This is the inlet half of the carrier of a hot-swap server fan, and the part the technician grips while the server runs. Datum: fan axis, and the module's exhaust face (z = 0); y points away from the plug.
- Inlet face at z = 46. Fan 92 mm square, top at z = 42, hung on rubber bushes (2.7 mm bore, 82.5 mm square) and one rubber pin at x = 41.25, y = -41.25. Blades reach z = 36.1, hub z = 38.
- Base half: hooks 10.4 mm wide at x = ±22.5, underside z = 42, tips at y = 48.9; ledges at y = -13.5, underside z = 9.5, edges 48.1 mm to either side of x = -0.3.
- Bay: 99.6 mm wide, floor at y = -49.1, side walls up to y = 28.9. A window in the -x wall has its top edge at y = 21.4, centred on z = 25.5, 18 mm wide.
- Lock there, release by hand under 15 N, no rattle.
- Beside the fan a thumb piece can move in 5.6 mm at y = 38.
- Stop a 12 mm finger.
- The -x wall carries a glued label, 12 mm along y and 23 mm along z, centred on y = -12, z = 29.5.
- Orange, UL 94 V-0, 100,000 a year.

Locking, gripping and guarding can all be one moulding if the plastic is a fair spring: orange PC-ABS V0, with slides on all four sides.

The latch is a tongue cut from the -x wall, 2.3 mm thick and 15 mm wide, rooted at y = 6. Its catch stands 2.4 mm proud with a 27° ramp, and is cored between three ribs to avoid a thick lump. The pad at y = 33 to 45 clears the bay's wall. Held rigidly at its root, it would take 19 N to its 5.6 mm limit and move the catch 1.6 mm, where up to 2.1 mm is needed: to be tested. Three ribs on the opposite wall complete the grip.

Two curved fingers bend about 1 mm on the bay floor and press the catch against the window, about 4.5 N each.

Slots take the base's hooks, and a barbed tab on each side wall snaps under its ledges. The grille has 2 mm ribs, 7.1 mm above the blades. Its outer ring has 37.5 mm radius, which leaves 11 mm in the corners and 9.8 mm inside the ring, so a 12 mm finger is stopped. With a ring of 36 mm radius the corner windows would open to 12.5 mm, and the finger would just pass.

CAD program (FreeCAD, mm):

```python
"""Guard."""

import math
import FreeCAD as App
import Part
from FreeCAD import Vector

FAN_H = 38
HOLES = 82.5
CORNER = HOLES / 2
DRAFT = 0.5
PLATE, SKIN, WALL, RIM = 4, 2, 1.8, 1.4
TOP = FAN_H + 2 * PLATE
FRONT, MIDDLE = -48.5, -0.3
OPEN, OPEN_FRONT, OPEN_R = 43.8, -43, 49.5
DISC_R, RINGS, RIB, RIB_H = 16, (25.7, 37.5), 2, 2.8  # the outer ring leaves 11 mm in the corners, to stop a 12 mm finger
SPOKE_AT, SPOKE_R = (-32.5, -36), 62
NOTCH_L, NOTCH_Y, NOTCH_H = 19.5, -43.3, 4.8
SEAT_R = 5.7
HEAD_H = 1.5
SPLIT = 12  # where the side walls of the halves meet
TAB_Y, TAB_W, LEDGE_Z, BARB = -13.5, 10, 9.5, 0.8
HOOK_X = 22.5
HOOK_W = 11
HOOK_Z = 42
HOOK_H = 3
STAND_OFF = 1
RIM_H = PLATE - STAND_OFF
PEG = 2.8
PEG_L = 3.5
NECK_D = 5
PEGS = [(-CORNER, -CORNER), (-CORNER, CORNER), (CORNER, CORNER)]
GUARD_W, GUARD_BACK, SKIRT_Z, LIP = 98.4, 50, 38, 1
LEFT = MIDDLE - GUARD_W / 2
TAB_LOW, TAB_IN = LEDGE_Z - 1.8, GUARD_W / 2 - 1
GUARD_FINGERS = (-15.5, 35)
WALL_FRONT, PLAIN_WALL, SLOT_Y = -31, 22, OPEN + RIM
LATCH_ROOT, LATCH_END, LATCH_LOW, LATCH_HIGH, LATCH_T = 6, 45, 18, 33, 2.3
LATCH_Z = (LATCH_LOW + LATCH_HIGH) / 2
CATCH_Y, CATCH_END, CATCH_H, RAMP, CATCH_RELIEF = 13.5, 21.5, 2.4, 27, 0.3
PAD_Y, PAD_H, PAD_OUT, PAD_IN, SCOOP_R = 33, 18, -49.8, -46.5, 12
LABEL_W = 12
LABEL_H = 23
LABEL_R = 0.8
LABEL_AT = (-49.2, -12, 29.5)

X, Y, Z = Vector(1, 0, 0), Vector(0, 1, 0), Vector(0, 0, 1)


def block(x0, x1, y0, y1, z0, z1):
    return Part.makeBox(x1 - x0, y1 - y0, z1 - z0, Vector(x0, y0, z0))


def polygon(points):
    return Part.makePolygon([Vector(*p) for p in points + points[:1]])


def rectangle(x0, x1, y0, y1, z):
    return polygon([(x0, y0, z), (x1, y0, z), (x1, y1, z), (x0, y1, z)])


def edges_along(shape, axis):
    return [e for e in shape.Edges if abs(e.tangentAt(e.FirstParameter).dot(axis)) > 0.99]


def top_face(shape):
    return max(shape.Faces, key=lambda f: f.CenterOfMass.z)


def rounded(wire, radius):
    """A level wire of lines and arcs with all its corners rounded; radius(corner) tells how much."""
    def is_arc(edge):
        return isinstance(edge.Curve, Part.Circle)

    def halfway(edge):
        return edge.valueAt((edge.FirstParameter + edge.LastParameter) / 2)

    def foot(edge, point):
        curve = edge.Curve
        if is_arc(edge):
            return curve.Center + (point - curve.Center).normalize() * curve.Radius
        return curve.Location + curve.Direction * (point - curve.Location).dot(curve.Direction)

    def heading(edge, corner):
        way = halfway(edge) - corner
        if is_arc(edge):
            radial = (corner - edge.Curve.Center).normalize()
            way = way - radial * way.dot(radial)
        return way.normalize()

    edges = wire.OrderedEdges
    arcs = []
    for i, after in enumerate(edges):
        before = edges[i - 1]
        corner = next(v.Point for v in after.Vertexes if any(v.isSame(w) for w in before.Vertexes))
        r = radius(corner)
        # Newton steps to the centre that is r away from both edges
        centre = corner + (heading(before, corner) + heading(after, corner)) * r
        for _ in range(12):
            a, b = centre - foot(before, centre), centre - foot(after, centre)
            da, db = r - a.Length, r - b.Length
            a.normalize()
            b.normalize()
            det = a.x * b.y - a.y * b.x
            centre = centre + Vector((da * b.y - db * a.y) / det, (a.x * db - b.x * da) / det, 0)
        arcs.append((foot(before, centre), centre + (corner - centre).normalize() * r, foot(after, centre)))

    outline = []
    for i, edge in enumerate(edges):
        start, end = arcs[i][2], arcs[(i + 1) % len(edges)][0]
        side = Part.Arc(start, halfway(edge), end) if is_arc(edge) else Part.LineSegment(start, end)
        outline += [Part.Arc(*arcs[i]).toShape(), side.toShape()]
    return Part.Wire(outline)


def hull(middle, width, back, depth, inset=0):
    """The drafted outside of a half, or its inside: the face lies on z = 0 and the walls hang below it."""
    sections = []
    for drop in (0, depth):
        flare = drop * math.tan(math.radians(DRAFT))
        half = width / 2 - inset + flare
        plan = rectangle(middle - half, middle + half, FRONT + inset - flare, back - inset + flare, -drop)
        sections.append(rounded(plan, lambda p: flare + (3 - inset if p.y < 0 else 0.6)))
    body = Part.makeLoft(sections, True, True)
    if inset:
        body = body.makeFillet(0.45, top_face(body).Edges)
    return body


def opening(grow=0):
    side, front = OPEN + grow, OPEN_FRONT - grow
    outline = [(side, side), (-side, side)]
    if grow:
        outline += [(-side, front), (side, front)]
    else:  # the edge steps in beside the fingers
        step = [(12, front), (15.5, front + 2), (side, front + 2)]
        outline += [(-x, y) for x, y in step[::-1]] + step
    circle = Part.Face(Part.Wire(Part.makeCircle(OPEN_R + grow)))
    return Part.Face(polygon(outline)).common(circle).Faces[0]


def grille_windows():
    def on_arc(r, angle):
        a = math.radians(angle)
        return Vector(SPOKE_AT[0] + r * math.cos(a), SPOKE_AT[1] + r * math.sin(a), 0)

    def disc(r):
        """A disc whose outline starts under a spoke, so that no window edge is split."""
        d = math.hypot(*SPOKE_AT)
        start = math.atan2(SPOKE_AT[1], SPOKE_AT[0]) + math.acos((d**2 + r**2 - SPOKE_R**2) / (2 * d * r))
        return Part.Face(Part.Wire(Part.makeCircle(r))).rotated(Vector(), Z, math.degrees(start))

    inner, outer = SPOKE_R - RIB / 2, SPOKE_R + RIB / 2
    spoke = Part.Face(Part.Wire([
        Part.Arc(on_arc(outer, -8), on_arc(outer, 18), on_arc(outer, 44)).toShape(),
        Part.LineSegment(on_arc(outer, 44), on_arc(inner, 44)).toShape(),
        Part.Arc(on_arc(inner, 44), on_arc(inner, 18), on_arc(inner, -8)).toShape(),
        Part.LineSegment(on_arc(inner, -8), on_arc(outer, -8)).toShape(),
    ]))
    windows = opening()
    for r in RINGS[::-1]:
        windows = windows.cut(disc(r + RIB / 2).cut(disc(r - RIB / 2)))
    windows = windows.cut(disc(DISC_R))
    for k in range(4):
        windows = windows.cut(spoke.rotated(Vector(), Z, 90 * k))
    return [Part.Face(rounded(w.OuterWire, lambda p: 0.5)) for w in windows.Faces]


def finger():
    """A curved leaf with its root at the origin, on the front face; it presses on the bay's floor."""
    outer, inner = Part.BSplineCurve(), Part.BSplineCurve()
    outer.interpolate([Vector(*p) for p in ((0, 0), (-4, 0), (-8.5, -0.8), (-13, -1.6), (-16, -0.7))])
    inner.interpolate([Vector(*p) for p in ((-15.2, 0.7), (-12.7, 0), (-8, 0.9), (-3.5, 2), (0, 2.2))])
    start, end, r = Vector(-16, -0.7, 0), Vector(-15.2, 0.7, 0), 0.85
    chord = end - start
    sagitta = r - math.sqrt(r**2 - (chord.Length / 2) ** 2)
    tip = (start + end) * 0.5 + Vector(-chord.y, chord.x, 0).normalize() * sagitta
    outline = Part.Wire([
        outer.toShape(),
        Part.Arc(start, tip, end).toShape(),
        inner.toShape(),
        Part.LineSegment(Vector(0, 2.2, 0), Vector(0, 0, 0)).toShape(),
    ])
    return Part.Face(outline).extrude(Z * -RIB_H)


def half_shell(middle, width, back, depth, fingers, left_wall=WALL):
    """What both halves share: tray, grille, pegs, spring fingers and the seat of an isolator pin."""
    inside = hull(middle + (left_wall - WALL) / 2, width + WALL - left_wall, back, depth, WALL)
    shell = (
        hull(middle, width, back, depth)
        .cut(inside.translated(Z * -SKIN))
        .fuse(opening(RIM).translated(Z * -SKIN).extrude(Z * (SKIN - RIM_H)))
        .cut(opening().translated(Z * -RIB_H).extrude(Z * -PLATE))
        .cut([w.extrude(Z * -PLATE) for w in grille_windows()])
        .removeSplitter()
    )
    face = top_face(shell)
    window_edges = [e for w in face.Wires if not w.isSame(face.OuterWire) for e in w.Edges]
    shell = shell.makeFillet(0.6, window_edges)

    # three pegs for the rubber bushes in the fan's corner holes
    peg = Part.makeCone(PEG / 2 - 0.05, PEG / 2, PLATE - SKIN + PEG_L)
    peg = peg.makeChamfer(0.4, [e for e in peg.Edges if e.BoundBox.ZMax < 0.1])
    for x, y in PEGS:
        shell = shell.fuse(peg.translated(Vector(x, y, -PLATE - PEG_L)))

    # the fourth corner seats the isolator's head
    near, far, end = -CORNER - SEAT_R, SEAT_R - CORNER, CORNER + 2 * SEAT_R
    round_end = Part.Arc(Vector(CORNER, far, 0), Vector(CORNER - SEAT_R, -CORNER, 0), Vector(CORNER, near, 0))
    sides = Part.makePolygon([Vector(CORNER, near, 0), Vector(end, near, 0), Vector(end, far, 0), Vector(CORNER, far, 0)])
    slot = Part.Face(Part.Wire([round_end.toShape()] + sides.Edges))
    shell = (
        shell
        .fuse(block(CORNER - SEAT_R - RIM, middle + width / 2 - 1, FRONT + 1, SEAT_R + RIM - CORNER, -RIM_H, -SKIN))
        .cut(slot.extrude(Z * -HEAD_H))
        .cut(Part.makeCylinder(NECK_D / 2, PLATE, Vector(CORNER, -CORNER, -PLATE)))
    )

    for root in fingers:
        notch = block(root - NOTCH_L, root, NOTCH_Y - 10, NOTCH_Y, -NOTCH_H, 0)
        notch = notch.makeFillet(1.1, edges_along(notch, Z))
        shell = shell.cut(notch).fuse(finger().translated(Vector(root, FRONT, 0)))
    return shell.removeSplitter()


tab = [(TAB_Y - TAB_W / 2, SPLIT), (TAB_Y - TAB_W / 2 + 0.1, TAB_LOW), (TAB_Y + TAB_W / 2 - 0.1, TAB_LOW), (TAB_Y + TAB_W / 2, SPLIT)]
latch_wall = [(WALL_FRONT - 0.3, SKIRT_Z), (WALL_FRONT, SPLIT), *tab, (LATCH_ROOT, SPLIT), (LATCH_ROOT, LATCH_LOW), (PAD_Y + 1, LATCH_LOW),
              (PAD_Y + 1, LATCH_HIGH), (LATCH_ROOT, LATCH_HIGH), (LATCH_ROOT, SKIRT_Z)]
plain_wall = [(-PLAIN_WALL - 1, SKIRT_Z), (-PLAIN_WALL, SPLIT), *tab, (LATCH_END - 1, SPLIT), (LATCH_END, SKIRT_Z)]

guard = half_shell(MIDDLE, GUARD_W, GUARD_BACK, TOP - TAB_LOW, GUARD_FINGERS, LATCH_T).translated(Z * TOP)

# stiffening return along the latch wall's front edge
sections = []
for z in (TOP - SKIN, SPLIT):
    half = 1.2 - (TOP - SKIN - z) * math.tan(math.radians(DRAFT))
    x, y = LEFT + 1.8, WALL_FRONT + 0.5
    sections.append(rectangle(x - half, x + half, y - half, y + half, z))
guard = guard.fuse(Part.makeLoft(sections, True, True))

# below the skirt only the two side walls stay
for side, wall in ((-1, latch_wall), (1, plain_wall)):
    outline = [(-60, SKIRT_Z), *wall, (60, SKIRT_Z), (60, 0), (-60, 0)]
    waste = Part.Face(polygon([(0, y, z) for y, z in outline])).extrude(X * (60 * side))
    corners = [
        e for e in edges_along(waste, X)
        if abs(e.CenterOfMass.y) < PAD_Y and e.CenterOfMass.z > SPLIT + 1
    ]
    guard = guard.cut(waste.makeFillet(2.4, corners))

# each wall's tab has a barb that snaps under a ledge of the base
barb = [(TAB_IN + 0.1, TAB_LOW), (TAB_IN + 0.1 - BARB, LEDGE_Z - 0.4), (TAB_IN + 0.1 - BARB, LEDGE_Z), (TAB_IN, LEDGE_Z), (TAB_IN, SPLIT)]
outline = barb + [(-x, z) for x, z in barb[::-1]]
guard = guard.cut(
    Part.Face(polygon([(MIDDLE + x, TAB_Y - TAB_W / 2, z) for x, z in outline])).extrude(Y * TAB_W)
)

# the latch's ramped catch, cored between three ribs; its shoulder leans back, so that it swings clear of the bay's edge
crest = CATCH_Y + CATCH_H / math.tan(math.radians(RAMP))
outline = [(LEFT, CATCH_Y), (LEFT, CATCH_END), (LEFT - CATCH_H, CATCH_END - CATCH_RELIEF), (LEFT - CATCH_H, crest)]
guard = guard.fuse(
    Part.Face(polygon([(x, y, LATCH_LOW) for x, y in outline])).extrude(Z * (LATCH_HIGH - LATCH_LOW))
)
for z in (LATCH_Z - 6.9 / 2, LATCH_Z + 6.9 / 2):
    guard = guard.cut(block(LEFT - 0.3 - CATCH_H, LEFT - 0.3, CATCH_Y + 1, CATCH_Y + 6, z - 5.7 / 2, z + 5.7 / 2))

# the pad is hollowed for a finger tip, with three grip ribs
pad = block(PAD_OUT, PAD_IN, PAD_Y, LATCH_END, LATCH_Z - PAD_H / 2, LATCH_Z + PAD_H / 2)
pad = pad.makeFillet(0.8, edges_along(pad, X))
pad = pad.fuse(block(LEFT + 1, PAD_IN, PAD_Y, LATCH_END, SKIRT_Z, TOP - SKIN))  # the skirt is as thick over the pad
lean = (TOP - SKIN) * math.tan(math.radians(DRAFT))
drafted = Part.Face(polygon([
    (PAD_OUT - 1, 0, 0), (PAD_IN - lean, 0, 0), (PAD_IN, 0, TOP - SKIN), (PAD_OUT - 1, 0, TOP - SKIN)
])).extrude(Y * 60)
guard = guard.fuse(pad.common(drafted))
scoop = Part.makeCone(SCOOP_R + 1.5, SCOOP_R + 2.2, 12, Vector(0, 0, 1))
for k in range(3):
    scoop = scoop.cut(Part.makeTorus(SCOOP_R + 1.9 + 0.17 * k, 0.7, Vector(0, 0, 4 + 3 * k)))
# the half turn lays the axis along y and keeps the seam away from the pad
scoop.Placement = App.Placement(Vector(PAD_OUT - SCOOP_R, PAD_Y, LATCH_Z), App.Rotation(Vector(0, 1, 1), 180))
guard = guard.cut(scoop)

# three ribs opposite the pad: the module is pinched between the two and pulled
for k in (-1, 0, 1):
    y = (PAD_Y + LATCH_END) / 2 - 1 + 3.5 * k
    rib = block(LEFT + GUARD_W, LEFT + GUARD_W + 0.7, y - 0.7, y + 0.7, LATCH_Z - PAD_H / 2, LATCH_Z + PAD_H / 2)
    guard = guard.fuse(rib.makeFillet(0.6, edges_along(rib, X)))

x, y, z = LABEL_AT
label_w, label_h = LABEL_W + 1.5, LABEL_H + 1.5
label = block(x - 1, x, y - label_w / 2, y + label_w / 2, z - label_h / 2, z + label_h / 2)
guard = guard.cut(label.makeFillet(LABEL_R, edges_along(label, X)))

# raised lip along the back edge, which runs out in ramps at the ends and beside the slots
lip = block(LEFT, LEFT + GUARD_W, OPEN + 0.5, GUARD_BACK, TOP, TOP + LIP)
lip = lip.makeFillet(0.6, [e for e in edges_along(lip, Z) if e.CenterOfMass.y > GUARD_BACK - 1])
for x0, x1 in ((LEFT + WALL, -30), (-15, 15), (30, LEFT + GUARD_W - WALL)):
    lip = lip.cut(block(x0, x1, GUARD_BACK - 9.5, GUARD_BACK - 1.5, TOP, TOP + LIP))
lip = lip.cut(
    Part.Face(polygon([(-60, OPEN + 0.5, TOP), (-60, OPEN + 3.5, TOP + LIP), (-60, OPEN + 0.5, TOP + LIP)]))
    .extrude(X * 120)
)
guard = guard.fuse(lip)
for x in (-HOOK_X, HOOK_X):
    guard = guard.cut(block(x - HOOK_W / 2, x + HOOK_W / 2, SLOT_Y, GUARD_BACK - 1.3, HOOK_Z, TOP + LIP))
    guard = guard.cut(block(x - HOOK_W / 2, x + HOOK_W / 2, SLOT_Y, GUARD_BACK + 1, HOOK_Z, HOOK_Z + HOOK_H))
guard = guard.removeSplitter()
guard = guard.cut(block(-15, 15, OPEN - 0.5, GUARD_BACK - 1.5, TOP - 0.6, TOP))  # the field between the slots is sunk

# a shallow field in the disc, and dimples over two pegs
guard = guard.cut(Part.makeCylinder(DISC_R - RIB, 0.3, Vector(0, 0, TOP - 0.3)))
for c in (-CORNER, CORNER):
    guard = guard.cut(Part.makeCone(3, 4.5, 0.3, Vector(c, c, TOP - 0.3)))
    guard = guard.cut(Part.makeCylinder(0.5, 0.7, Vector(c, c, TOP - 0.7)))

result = guard.removeSplitter()
Part.show(result)
```
